A model-aircraft servo needs an arm that turns its output into the push and pull of a 0.7 mm wire rod, with at least 10 mm of stroke for 45 degrees each way and 4 N from a running torque of 0.036 N m; shorter strokes should be on offer too. With z = 0 where the arm's hub starts on the output axis, the servo offers a 15-tooth spline, 2.9 mm over the tips and 2.5 at the roots with 30 degree flanks, up to z = 1.8, and a 1.2 mm screw, 3.5 mm long with a 1.8 x 0.55 mm head, that must not stand above z = 3.9. The case rises to z = -0.2 close to the axis and -0.45 further out, and the rod's bent end needs room over it; stall torque is 0.108 N m, and 100,000 are made a year.

Stroke asks for a radius of at least 7.1 mm and force for 9 mm at most, so the outer hole is at 8.1 mm. Three more at 6.6, 5.1 and 3.6 mm give shorter throws. All are 0.8 mm for the 0.7 mm wire.

Stall puts 13 N on the outer hole. The arm is 1.25 mm thick and tapers from 3.6 to 2.9 mm. Where it leaves the hub, 5.75 mm from the load, the stress is about 32 MPa, which moist PA6 bears.

Moulding forms the spline directly. It is 0.03 mm tight, so the horn pushes on without play, and a cone at the mouth guides it. Plain nylon takes that stretch, with 0.9 mm of hub round the tooth tips.

The arm sits high on the hub, its underside at z = 1.35, which leaves 1.8 mm over the case for the rod's bent end. The screw head lies flush in a 0.55 mm counterbore, over a 0.6 mm floor that it clamps.

The part in CadQuery (millimetres):

```python
"""Horn."""

import math
import cadquery as cq


def polar(radius, degrees, about=(0, 0)):
    return about[0] + radius * math.cos(math.radians(degrees)), about[1] + radius * math.sin(math.radians(degrees))


PLAY, FIT = 0.05, 0.2  # a side round the screw and at the lead-in, and on the diameter round the screw's head
HEAD_HEIGHT = 0.55
HORN_SCREW_HEAD = 1.8
HORN_SCREW_D = 1.2
PRESS = 0.03
SPLINE_TEETH, SPLINE_D, SPLINE_ROOT, SPLINE_LAND, SPLINE_LENGTH = 15, 2.9, 2.5, 0.17, 1.8
HUB_D = 4.7
HUB_HEIGHT = 2.95
ARM, ARM_DROP, ARM_ROOT, ARM_TIP = 1.25, 0.35, 3.6, 2.9
HOLE_D, HOLE_COUNT, HOLE_PITCH, REACH = 0.8, 4, 1.5, 8.1


def spline_outline(z, tight=0):
    """Teeth with flanks of 30 degrees; tight is on the diameter."""
    tip, root = (math.degrees(SPLINE_LAND / d) for d in (SPLINE_D, SPLINE_ROOT))
    pitch = 360 / SPLINE_TEETH
    tooth = [(SPLINE_ROOT, root - pitch / 2), (SPLINE_D, -tip), (SPLINE_D, tip), (SPLINE_ROOT, pitch / 2 - root)]
    points = [polar(d / 2, k * pitch + angle) for k in range(SPLINE_TEETH) for d, angle in tooth]
    spline = cq.Workplane("XY", origin=(0, 0, z)).polyline(points).close()
    return spline.offset2D(-tight / 2, "intersection") if tight else spline


arm_top = HUB_HEIGHT - ARM_DROP
hub = cq.Workplane("XY").circle(HUB_D / 2).extrude(HUB_HEIGHT).faces(">Z").edges().fillet(0.2)
arm = (
    cq.Workplane("XY", origin=(0, 0, arm_top - ARM))
    .moveTo(0, -ARM_ROOT / 2)
    .lineTo(-REACH, -ARM_TIP / 2)
    .threePointArc((-REACH - ARM_TIP / 2, 0), (-REACH, ARM_TIP / 2))
    .lineTo(0, ARM_ROOT / 2)
    .close()
    .extrude(ARM)
    .faces(">Z").edges().fillet(0.15)
    .faces(">Z").workplane(origin=(0, 0, arm_top))
    .pushPoints([(k * HOLE_PITCH - REACH, 0) for k in range(HOLE_COUNT)])
    .hole(HOLE_D)
)
lead_in = cq.Solid.makeCone(SPLINE_D / 2 + PLAY, SPLINE_ROOT / 2 - PLAY, (SPLINE_D - SPLINE_ROOT) / 2 + 2 * PLAY)

result = (
    hub.union(arm)
    .cut(spline_outline(0, PRESS).extrude(SPLINE_LENGTH))  # a push fit, without play
    .cut(cq.Workplane(obj=lead_in))
    .faces(">Z").workplane(origin=(0, 0, HUB_HEIGHT))
    .cboreHole(HORN_SCREW_D + 2 * PLAY, HORN_SCREW_HEAD + FIT, HEAD_HEIGHT)
)
```
